Bottles, instruments and dressings stand in a round basket inside a steam steriliser, and we need its floor. It carries up to 20 kg, spread out. The smallest bottles are far wider than any hole you'd want.

All sizes are on the basket's axis. The side wall is a tube, 356 mm outside and 1 mm thick, and stands on the floor's edge. Beneath, a foot ring of 6 mm wire, 312 mm in mean diameter, is joined to the floor and rests on a plate. The floor must not sag onto that plate.

Steam rises from below and must pass through, and condensate must drain back. It meets saturated steam at 134 °C every cycle and mild detergent. 600 baskets a year.

Steam and condensate need holes, and the two welded neighbours need solid metal. I cut a 356 mm disc from 1.5 mm 304 stainless by laser, flat, with no forming.

It has 126 holes of 10 mm in six rings, 24 mm apart, which leaves webs of about 14 mm. The outermost holes end at radius 149. The foot ring's wire starts at 153, so it lies on solid metal, and so does the wall at the edge. A 24 mm hole in the middle takes a finger for handling; the web round it is 7 mm.

Spread over the area inside the foot ring, 200 N bends a plain 1.5 mm disc to about 35 MPa and 1.6 mm of sag. The holes add to both, but there is ample room to the 6 mm that the foot ring gives and to the yield of 304. A thicker floor would only add weight to lift. After welding the basket is passivated, because it meets steam every day.

CAD program (build123d, mm):

```python
"""Basket floor."""

from math import cos, radians, sin
from build123d import *

BASKET_D = 356


def around(r, angle, about=(0, 0)):
    return about[0] + r * cos(radians(angle)), about[1] + r * sin(radians(angle))


def sieve(d, hole=10, pitch=24):
    """Places of the holes in a perforated disc."""
    return [around(ring * pitch, k * 60 / ring) for ring in range(1, int((d / 2 - hole - 4) / pitch) + 1) for k in range(6 * ring)]


d = BASKET_D
thickness = 1.5

with BuildPart() as disc:
    with BuildSketch():
        Circle(d / 2)
        with Locations(sieve(d)):
            Circle(5, mode=Mode.SUBTRACT)
        Circle(12, mode=Mode.SUBTRACT)  # for a finger
    extrude(amount=thickness)

result = disc.part
```
